Sand scours the wall behind the impeller of our slurry pump, and I want something replaceable there. 20 a year, plus spares. Datum is the flat end of an iron housing, facing down, between diameters of 92 and 198 mm, with at least 30 mm of iron behind it. Around it the pump's roof lies 3 mm higher. A 70 mm shaft sleeve turns in the middle. Round it sits a rubber shaft seal, 90 mm outside, flush with the datum, which must not drop out. The impeller is 400 mm in diameter, turns at 1,200 rpm, and its back passes 13 mm below the datum. The piece has to be changed from below, through a bore of 406 mm.

A flat ring covers the wall. Its outside is 400 mm, as wide as the impeller, and passes the 406 mm bore with 3 mm all round. The bore is 72 mm: 1 mm clear of the turning sleeve, yet 9 mm of its face laps under the shaft seal and keeps it in.

Of the 13 mm available I give 10 to the ring and 3 to running clearance. The material is 450 HB wear steel, bought as hardened plate and laser cut, so there is no heat treatment afterwards to warp a thin ring.

Six M8 countersunk screws on a 160 mm circle go into the iron, well inside its ring. Sunk heads matter here, since the impeller passes only 3 mm away and a standing head would be hit. They also limit the wear: they grip only the lower 4.5 mm of the ring, and wear away with it. Change ring and screws once 2 mm is gone round the heads; much later, the ring can drop onto the turning impeller. At 2 mm only 1 mm is left of their 3 mm deep sockets, too little for a key, so drill the heads off and turn the stubs out with locking pliers. The countersinks are machined after cutting, and the ring is blackened.

The part in CadQuery (millimetres):

```python
"""Back liner. Covers the pump's roof and the end of the iron housing, and keeps the shaft seal in; it is as wide as the impeller, and comes out the same way.
Drawn upside down: z = 0 lies on the datum, and +z points down to the impeller."""

import cadquery as cq

CLEAR = {3: 3.4, 4: 4.5, 5: 5.5, 6: 6.6, 8: 9, 10: 11, 12: 13.5, 16: 17.5, 20: 22}
SUNK_HEAD = 2.24  # ISO 10642: the head, in diameters

IMPELLER_D = 400
BACK_LINER_T, BACK_LINER_PCD, BACK_LINER_SCREWS = 10, 160, 6
SEAL_D = 70

liner = (
    cq.Workplane("XY")
    .circle(IMPELLER_D / 2)
    .circle((SEAL_D + 2) / 2)
    .extrude(BACK_LINER_T)
    .faces(">Z")
    .workplane(origin=(0, 0, BACK_LINER_T))
    .polarArray(BACK_LINER_PCD / 2, 0, 360, BACK_LINER_SCREWS)
    .cskHole(CLEAR[8], SUNK_HEAD * 8, 90)
)

result = liner
```
